Two slotted optical switches mark the ends of a wafer lift's travel, and this vane on the carriage's flat side interrupts their light without touching them, 3 million cycles long. The switches stand one above the other, 46.2 mm apart, and must trip 26.2 mm apart in travel; their slots are 3.2 mm wide and 7.6 mm deep, with the mouths 2.7 mm from the carriage's side, and their bodies are 12.4 mm wide, centred on the slot. The carriage has two M3 threads, 11.5 mm in front of the slots' middle plane and 5 mm above and below the vane's mid-height; 200 vanes are made a year, for air of up to 45 °C.

The vane's height is the one size that sets the switching points. Its lower edge trips one switch and its upper edge the other, so it must be 46.2 - 26.2 = 20 mm high.

It is an angle of 0.8 mm stainless 304, cut by laser and bent once. Steel this thin is still opaque, and in the 3.2 mm slot it leaves 1.2 mm on each side for errors in fitting. The blade stands out 8.5 mm from the carriage. That puts 5.8 mm of it inside the slot and keeps its edge 1.8 mm from the slot's floor.

The leg lies flat on the carriage and reaches 16.6 mm forward of the blade's middle. Its two 3.4 mm holes are far enough from the blade for low M3 button heads, 5.7 mm across, to pass 2.4 mm beside the switch bodies. Heads directly in line with a body would have only 0.25 mm to spare.

The part in CadQuery (millimetres):

```python
"""Limit vane."""

import cadquery as cq

VANE_H = 20
VANE_T = 0.8
VANE_LEG = 17
VANE_BLADE = 8.5
VANE_HOLES = ((-11.5, -5), (-11.5, 5))  # y from the blade, z from its middle
CLEAR = {3: 3.4, 4: 4.5}


def bent_strip(along_x, along_y, t, r):
    """Section of a square bend, its outer corner at y = VANE_T / 2, so that y = 0 is the middle of the blade's thickness."""
    return (
        cq.Workplane("XY", origin=(0, VANE_T / 2, 0))
        .moveTo(0, -along_y)
        .lineTo(0, -(r + t))
        .tangentArcPoint((r + t, 0), relative=False)
        .lineTo(along_x, 0)
        .lineTo(along_x, -t)
        .lineTo(r + t, -t)
        .tangentArcPoint((t, -(r + t)), relative=False)
        .lineTo(t, -along_y)
        .close()
    )


vane = bent_strip(VANE_BLADE, VANE_LEG, VANE_T, VANE_T).extrude(VANE_H / 2, both=True)
holes = cq.Workplane("YZ").pushPoints(VANE_HOLES).circle(CLEAR[3] / 2).extrude(VANE_T)

result = vane.cut(holes)
```
